- Holds the outer ring of a crossed-roller bearing in a robot's last joint, and carries the front shaft seal.
- Datum: the bearing's front face; forward is positive.
- Bearing: 70 × 86 × 8 mm. Its outer ring starts at 78 mm.
- Housing: bore 86 mm, front face at 2 mm, outside 106 mm. Eight M3 threads on a 96 mm circle, the first at 22.5°.
- Turning flange: 76 mm across, running out through the middle.
- Seal: 76 × 86 × 5 mm.
- A tool of any width may start at 11 mm.
- Loads: 185 N along the axis and 20 N m of tilt. Dust, splash, grease inside.
- Yearly number: 400.

The ring must be clamped without play, or the tool will rock. The spigot is 2.2 mm long, and the bearing lies only 2 mm deep in the housing. So the retainer bears on the ring and stays 0.2 mm off the housing, and the screws' force goes into the bearing. Flange sealant must fill this gap at assembly, or splash gets in and grease gets out.

The spigot's bore is 80 mm. Between its chamfers it touches the outer ring on a width of 2.4 mm, and it stays clear of the inner one. In front of it an 86 mm seat takes the seal, 5 mm deep, flush with the front.

The whole piece is 10 mm long and ends 1 mm short of the tool. The M3 heads are sunk by 3 mm for the same reason. The worst screw gets 4 × 20 / (8 × 0.096) + 185 / 8 = 127 N, which is little for an M3.

All of it is round, so it is turned from 6061-T6, then drilled and painted. The spigot, its end face, the seal seat and the seats of the screw heads are masked and stay bare, as the spigot has only 0.02 mm of room all round in the housing, and paint under the heads would creep and slacken the screws. The outside matches the housing's 106 mm.

The part in OpenSCAD (millimetres):

```openscad
// Bearing retainer.

$fn = 96;

CLEARANCE = 3.4;  // M3

PLAY = 0.04;
SWIVEL_FRONT = 69;
SWIVEL_R = 53;
A6_BEARING = [70, 86, 8];
A6_SEAL = [76, 86, 5];
RETAINER_CIRCLE = 96;
A6_BEARING_X = 67;
NIP = 0.2;
RETAINER_SPIGOT = SWIVEL_FRONT - A6_BEARING_X + NIP;
RETAINER_LENGTH = 10;
RETAINER_BORE = 80;
RETAINER_EDGE = 0.3;
RETAINER_HOLES = 8;
RETAINER_SINK = [6, 3];  // counterbore's diameter and depth

eps = 0.01;

// The turned ring, with every outer corner chamfered.
module turned() {
    e = RETAINER_EDGE;
    spigot_r = (A6_BEARING[1] - PLAY) / 2;
    bore_r = RETAINER_BORE / 2;
    seal_r = A6_SEAL[1] / 2;
    seal_z = RETAINER_LENGTH - A6_SEAL[2];

    rotate_extrude($fn = 192)
        polygon([
            // outside
            [spigot_r - e, 0],
            [spigot_r, e],
            [spigot_r, RETAINER_SPIGOT],
            [SWIVEL_R - e, RETAINER_SPIGOT],
            [SWIVEL_R, RETAINER_SPIGOT + e],
            [SWIVEL_R, RETAINER_LENGTH - e],
            [SWIVEL_R - e, RETAINER_LENGTH],
            // inside
            [seal_r + e, RETAINER_LENGTH],
            [seal_r, RETAINER_LENGTH - e],
            [seal_r, seal_z],
            [bore_r + e, seal_z],
            [bore_r, seal_z - e],
            [bore_r, e],
            [bore_r + e, 0]
        ]);
}

// A counterbored clearance hole through the flange.
module screw_hole() {
    translate([0, 0, RETAINER_SPIGOT - eps])
        cylinder(d = CLEARANCE, h = RETAINER_LENGTH - RETAINER_SPIGOT + 2 * eps);
    translate([0, 0, RETAINER_LENGTH - RETAINER_SINK[1]])
        cylinder(d = RETAINER_SINK[0], h = RETAINER_SINK[1] + eps);
}

difference() {
    turned();
    for (k = [0 : RETAINER_HOLES - 1])
        rotate([0, 0, 22.5 + 360 * k / RETAINER_HOLES])
            translate([RETAINER_CIRCLE / 2, 0, 0])
                screw_hole();
}
```
